- Holds one landing leg of a 1.2 kg quadcopter on its belly plate; 3,000 a year.
- Datum P: where the leg's axis crosses the plate's top face.
- Leg: carbon tube 8.5 mm outside, 6.5 inside. It comes up through the plate, leaning inboard at 46° to it, and ends 15 mm past P along its axis.
- Plate: aluminium, 2 mm, may be drilled, reachable from below. A slot 10.4 mm wide for the leg runs from 14 mm inboard of P out through the plate's edge, 8 mm outboard.
- Two screw heads, 5.7 mm across, stand on the plate 17 mm inboard; the nearer one's centre is 10.4 mm from the leg's plane.
- Room: battery 28 mm inboard of P, chassis floor 29 mm above the plate.
- Load: 18 N upwards, 97 mm outboard of P; at worst also 110 mm fore or aft.
- The leg must be replaceable.

The landing force tries to lift the socket off the plate, so screws from below must hold it. Tipping about the heel gives 18 x 117 / (2 x 18.9) = 56 N on each outer screw. A landing on one skid end adds about 100 N to one of them. Four 2.2 mm tapping screws reach 4.5 mm deep, but their points take up 1.8 mm of that; 160 N over π x 2.2 x 2.7 = 19 mm² is about 8.5 MPa, still easy for moulded PA6-GF30.

The outer pair sits 16 mm apart, astride the slot, where the sole is 21 mm wide. Inboard the sole narrows to 13.6 mm and passes the neighbouring screw heads with about 0.8 mm to spare.

The leg enters a bore of 8.7 mm, 15 mm deep, with a lead-in at its slanted mouth. One cross screw through the roof and both walls of the tube keeps it from pulling out or turning, and comes out for a new leg. The tube is drilled in place through the socket's hole, so a new leg must be drilled too.

Both sides are cored out to a 3 mm web and a sleeve with walls of about 2 mm, to keep sinks down. The sole and the toe beside the bore stay 4 to 6 mm thick, so slight sinks or voids may still form there.

CAD program (build123d, mm):

```python
"""Leg socket. z = 0 is the plate's top face and y points outboard; datum P lies at y = 45.9."""

import math
from build123d import *

DECK = 134  # height of the belly plate's top above the floor
PILOT = 1.8
TUBE_PLAY, LEAD_IN = 0.2, 0.5  # the leg in its moulded bore
LEG_D = 8.5
LEG_BORE = LEG_D + TUBE_PLAY
LEG_ANGLE = 46
SKID_Y = 142.5
SKID_Z = 8
KNEE_H = 26
LEG_SEAT, LEG_L, LEG_PIN = 6, 148, 9
SOCKET_HOLES = [(-4, 27.5), (4, 27.5), (-8, 44), (8, 44)]
SOCKET_ROOF, SOCKET_TOP, SOCKET_HEEL, SOCKET_FLANGE, SOCKET_PILOT = 6.3, 17.5, 4.2, 5.4, 5
UP = (Align.CENTER, Align.CENTER, Align.MIN)
CUT, KEEP = Mode.SUBTRACT, Mode.INTERSECT


def sin(angle):
    return math.sin(math.radians(angle))


def cos(angle):
    return math.cos(math.radians(angle))


def tan(angle):
    return math.tan(math.radians(angle))


def both_sides(half):
    """The corners of an outline that is symmetric about its second axis."""
    return list(half) + [(-p[0], *p[1:]) for p in reversed(half) if p[0]]


def outline(plane, corners, radius=0, grow=0):
    """A polygon on a plane; a corner's third number is its own radius."""
    with BuildSketch(plane) as sketch:
        Polygon(*[p[:2] for p in corners], align=None)
        for p in corners:
            if r := (p[2] if len(p) > 2 else radius):
                fillet(sketch.vertices().sort_by_distance((p[0], p[1], 0))[0], r)
        if grow:
            offset(amount=grow)
    return sketch.sketch


def bore(at, along, d, depth):
    with Locations(Plane(at, z_dir=along)):
        Cylinder(d / 2, depth, align=UP, mode=CUT)


def drill(at, along, d, depth):
    """A blind hole that ends in the drill's point."""
    bore(at, along, d, depth)
    with Locations(Plane(at, z_dir=along).offset(depth)):
        Cone(d / 2, 0, d / 2 / tan(59), align=UP, mode=CUT)


LEG_WAY = Vector(0, -cos(LEG_ANGLE), sin(LEG_ANGLE))
LEG_TO_DECK = (DECK - SKID_Z - KNEE_H) / sin(LEG_ANGLE)
SOCKET_LEG = Plane((0, SKID_Y - LEG_TO_DECK * cos(LEG_ANGLE), 0), x_dir=(1, 0, 0), z_dir=LEG_WAY)
SOCKET_END = SOCKET_LEG.from_local_coords((0, 0, LEG_SEAT + LEG_L - LEG_TO_DECK))
SOCKET_SCREW = SOCKET_LEG.from_local_coords((0, SOCKET_ROOF, LEG_PIN))
drilled = True

toe = SOCKET_LEG.origin.Y + SOCKET_ROOF / sin(LEG_ANGLE)
peak = SOCKET_LEG.from_local_coords((0, SOCKET_ROOF, SOCKET_TOP))
heel = peak.Y - (peak.Z - SOCKET_HEEL) * tan(LEG_ANGLE)
with BuildPart() as socket:
    extrude(outline(Plane.YZ, [(toe, 0), (peak.Y, peak.Z), (heel, SOCKET_HEEL), (heel, 0)]), 10.5, both=True)
    extrude(outline(Plane.XY, both_sides([(6.8, 20), (6.8, 33), (10.5, 40), (10.5, 56)])), 20, mode=KEEP)
    for s in (1, -1):
        with BuildPart(mode=CUT):  # cored out from both sides, round the leg's sleeve
            extrude(outline(Plane.YZ.offset(s * 1.5), [(toe - 8.8, SOCKET_FLANGE), (peak.Y, peak.Z - 3.2), (heel + 4.5, SOCKET_HEEL)], 0.6), s * 10, taper=-1)
            with Locations(SOCKET_LEG):
                Cylinder(LEG_D / 2 + 2, 60, mode=CUT)
    bore(SOCKET_END, -LEG_WAY, LEG_BORE, 30)
    for z in (0, 2 * LEAD_IN):  # lead-in round the bore's slanted mouth
        with BuildSketch(Plane.XY.offset(z)):
            with Locations((0, SOCKET_LEG.origin.Y - z / tan(LEG_ANGLE))):
                Ellipse(LEG_BORE / 2 + LEAD_IN - z, (LEG_BORE / 2 + LEAD_IN - z) / sin(LEG_ANGLE))
    loft(ruled=True, mode=CUT)
    if drilled:
        for x, y in SOCKET_HOLES:
            drill((x, y, 0), (0, 0, 1), PILOT, SOCKET_PILOT)
        bore(SOCKET_SCREW, -SOCKET_LEG.y_dir, PILOT, 14)

result = socket.part
```
